- The handle-shaped hanger on a lantern's roof. It carries the whole lantern: 141 N at worst, with no lasting bend.
- Datum: centre of the roof's upper face.
- Feet: two holes for M5 at x = ±51 mm in a 3 mm plate. Above the plate go a 1 mm sealing washer and a 2.5 mm nut, below it a 0.6 mm washer and a 6.2 mm lock nut.
- Between the feet stands a chimney with a cap 70 mm across, whose top is at 56 mm.
- Top: a link of 3.5 mm wire hangs it from above. The link must stay at the middle, be free to rock, and be unable to slip out.
- The hanger may reach 180 mm above the roof.
- Outdoors under a porch roof, swinging in wind; 3,000 a year.

One rod can be feet, arch and eye together. I bend it from 5 mm S355 steel on a CNC wire bender, so its ends take M5 threads directly. Zinc plating under powder guards it.

The arch's bar is 97.5 mm up, well above the cap. At its middle the rod winds one full turn into an eye, 18 mm clear inside, which keeps the link central. The turn's pitch is 5.5 mm, so the gap beside the 5 mm rod is only 0.5 mm and a 3.5 mm link cannot escape.

The worst moment is at the eye's side: 70.5 × 62.5 N·mm, less an estimated 1,100 that the stiff corners take, since the feet cannot move sideways, leaves 3,300. On 12.3 mm³ that is 270 MPa, or some 320 inside the curve, under the yield of 355.

The legs go 12 mm below the roof's face, past plate, washer and lock nut (9.8 mm). The corners are bent to R12.

The model, in CadQuery:

```python
"""Bail, from the centre of the roof's upper face, Z up.

It is drawn with the eye's ends along X, so its feet stand at y = -2.75 (left) and 2.75 (right).
Turned by -BAIL_SKEW (-3.1 degrees) about Z, they meet the roof's holes at x = -51 and 51, y = 0.
"""

from math import asin, cos, pi, sin
import cadquery as cq

BAIL_D, BAIL_SPAN, BAIL_H, BAIL_R, EYE_R, EYE_PITCH = 5, 102, 97.5, 12, 11.5, 5.5  # the eye is wound shut
BAIL_IN = 12
BAIL_SKEW = asin(EYE_PITCH / BAIL_SPAN)
BAIL_RUN = BAIL_SPAN / 2 * cos(BAIL_SKEW)


def wire_form(path, d, start):
    return cq.Workplane("XY", origin=start).circle(d / 2).sweep(cq.Workplane(obj=path), transition="transformed")


y = EYE_PITCH / 2
coil = [
    cq.Vector(EYE_R * sin(k * pi / 6), EYE_PITCH * k / 12 - y, BAIL_H + EYE_R * (1 - cos(k * pi / 6)))
    for k in range(13)
]
left = [
    cq.Vector(-BAIL_RUN, -y, -BAIL_IN),
    cq.Vector(-BAIL_RUN, -y, BAIL_H - BAIL_R),
    cq.Vector(-BAIL_RUN + BAIL_R, -y, BAIL_H),
]
right = [
    cq.Vector(BAIL_RUN - BAIL_R, y, BAIL_H),
    cq.Vector(BAIL_RUN, y, BAIL_H - BAIL_R),
    cq.Vector(BAIL_RUN, y, -BAIL_IN),
]
along_x, up = cq.Vector(1, 0, 0), cq.Vector(0, 0, 1)

path = cq.Wire.assembleEdges(
    [
        cq.Edge.makeLine(left[0], left[1]),
        cq.Edge.makeTangentArc(left[1], up, left[2]),
        cq.Edge.makeLine(left[2], coil[0]),
        cq.Edge.makeSpline(coil, tangents=[along_x, along_x], scale=False),  # the eye, one turn
        cq.Edge.makeLine(coil[-1], right[0]),
        cq.Edge.makeTangentArc(right[0], along_x, right[1]),
        cq.Edge.makeLine(right[1], right[2]),
    ]
)

result = wire_form(path, BAIL_D, left[0].toTuple())
```
